Two joints at the front of a telescopic boom take the same cross pin. Both sit between plates 12 mm thick with inner faces 90 mm apart and 25 mm reamed holes. In one, a nylon sliding block 89 mm wide loads the pin with up to 27 kN, mainly 17 mm to each side of the middle. In the other, a 30 mm wide rod end in the middle pulls or pushes with up to 17.5 kN. Grease has to reach the middle from outside, from whichever end a fitter can get at. The pin must not work its way out, yet come out with hand tools after years in rain and dust. Annual quantity: 300.

A 25 mm pin has to bend over a wide gap, so bending settles the material. The block gives at most 13.5 kN × (51 − 17) mm = 460 N m, and the rod end 8.75 kN × 43.5 mm = 380 N m. On 1.52 cm³ that is about 300 and 250 MPa, too near the yield of plain steel. The pin is 42CrMo4, turned, induction hardened and ground for wear, and zinc plated.

A 32 mm head, 4 mm thick, stops it at one side. At the other, a groove takes a standard circlip, with 0.8 mm of float past the 114 mm grip. The shank is 24.95 mm, so it slides out of its reamed holes.

An M8 nipple fits in each end. From there a 6.8 mm way runs 56 mm deep to a 3 mm cross hole, which opens about 10 mm from the middle and so under even the narrow rod end. The two ways do not meet, which leaves the centre solid.

The model, in CadQuery:

```python
"""Collar pin."""

import cadquery as cq

LUG = 12
RUNNING = 0.05  # off every pin and spigot
PIN = 25
PIN_HEAD, PIN_TAIL, END_FLOAT, RELIEF = 4, 5.5, 0.8, 0.6
CIRCLIP = {25: (23.9, 1.3, 1.2, 32.5), 30: (28.6, 1.6, 1.5, 38.5), 40: (37.5, 2, 1.75, 49.5)}  # groove, its width, thickness, outside
NIPPLE, GREASE_WAY, GREASE_CROSS, NIPPLE_DEPTH = 8, 6.8, 3, 8
COLLAR_GREASE = 56
MIDDLE = (140, 90)
SIDES = (-1, 1)
COLLAR_GRIP = MIDDLE[1] + 2 * LUG


def blind(diameter, end, side, depth):
    """A drilled hole with the point that a 118 degree drill leaves."""
    hole = cq.Workplane("XY", origin=(0, 0, end)).circle(diameter / 2).extrude(-side * depth)
    point = cq.Solid.makeCone(
        diameter / 2, 0, 0.3 * diameter,
        pnt=cq.Vector(0, 0, end - side * depth), dir=cq.Vector(0, 0, -side),
    )
    return hole.union(cq.Workplane(obj=point))


def turned(*profile):
    """Revolves a half section of (diameter, z) corners about Z."""
    return (
        cq.Workplane("XZ")
        .polyline([(d / 2, z) for d, z in profile])
        .close()
        .revolve(360, (0, 0, 0), (0, 1, 0))
    )


size = PIN
grip = COLLAR_GRIP
greased = SIDES
reach = COLLAR_GREASE

shank, head, (groove, width, _, _) = size - RUNNING, size + 7, CIRCLIP[size]
top, clip, tip = grip / 2 + PIN_HEAD, -grip / 2 - END_FLOAT, -grip / 2 - PIN_TAIL
part = turned((0, tip), (shank - 2, tip), (shank, tip + 1), (shank, clip - width), (groove, clip - width), (groove, clip), (shank, clip),
              (shank, grip / 2 - width), (shank - RELIEF, grip / 2 - width), (shank - RELIEF, grip / 2), (head, grip / 2), (head, top - 1), (head - 2, top), (0, top))
for side in greased:
    end = top if side > 0 else tip
    nipple = cq.Workplane("XY", origin=(0, 0, end)).circle(NIPPLE / 2).extrude(-side * NIPPLE_DEPTH)
    cross = cq.Workplane("YZ", origin=(0, 0, end - side * (reach - 4))).circle(GREASE_CROSS / 2).extrude(size)
    part = part.cut(blind(GREASE_WAY, end, side, reach)).cut(nipple).cut(cross)

result = part
```
